- Shows a drone's status lamp through its roof, so that the pilot can read it from above.
- Datum: the roof's outer face, on the axis of a 12 mm hole; depths count down.
- The roof is 2 thick. Inside, there is free space round the hole to at least 16 mm across.
- The lamp sits below the hole on a circuit board whose upper face is 12 deep. That board floats on soft dampers and carries the motion sensors, so nothing may touch it.
- The part goes in from inside the roof and stays for good. It carries no load but a fingertip.
- Sunlight, dry weather, 0 to 40 °C.
- Quantity: 2,000 a year.

The lamp is 12 mm below the roof. Over that distance its light spreads thin, and a plain cover would be hard to read in sunlight. Cap and light pipe are therefore one piece of clear polycarbonate, which passes light and stands a knock. The pipe is 3 mm thick at the cap and 2.7 at its tip. It ends 9 mm deep, which leaves 3 mm above the floating board for the lamp and for movement.

The cap is 11.85 mm across, a close fit in the 12 mm hole. Its face is matt, which spreads the pipe's light so that it shows from the side too. The material itself stays clear, as opal would scatter much of the light out through the pipe's sides. The cap sits 0.7 mm below the roof, out of the way of scratches. A flange 15 mm across and 1.2 thick lies against the roof's inner face. It gives a 1.5 mm wide ring for the adhesive and stops the part from being pulled out.

It is injection moulded between two plates, polished but for the cap's matt face, that part at the flange's underside. The gate is on the flange's edge, out of sight and away from the light's path.

The model, in build123d:

```python
"""Light window."""

from functools import cache
from build123d import *

WALL = 2
TOP = 37
CEILING = TOP - WALL
LEAD_IN, ROOT_R = 0.3, 0.6
FITTING_FLANGE_D = 15
FITTING_FLANGE_T = 1.2
WINDOW_D, WINDOW_SUNK, LIGHT_PIPE_D, LIGHT_PIPE_END = 11.85, 0.7, 3, 28


def corners_at(sketch, *spots):
    return [sketch.vertices().sort_by_distance(spot)[0] for spot in spots]


@cache
def make_light_window():
    """A matt-faced cap on a light pipe that ends over the circuit board's status lamp. z points up, and the roof's outer face is z = 37."""
    face, under = TOP - WINDOW_SUNK, CEILING - FITTING_FLANGE_T
    with BuildPart() as window:
        with BuildSketch(Plane.XZ) as section:
            Polygon((0, face), (WINDOW_D / 2 - 0.02, face), (WINDOW_D / 2, CEILING), (FITTING_FLANGE_D / 2 - 0.03, CEILING), (FITTING_FLANGE_D / 2, under),
                    (LIGHT_PIPE_D / 2, under), (LIGHT_PIPE_D / 2 - 0.15, LIGHT_PIPE_END), (0, LIGHT_PIPE_END), align=None)
            fillet(corners_at(section, (LIGHT_PIPE_D / 2, under)), ROOT_R)
        revolve(axis=Axis.Z)
        chamfer(window.edges().sort_by(Axis.Z)[-1], LEAD_IN)
    return window.part


result = make_light_window()
```
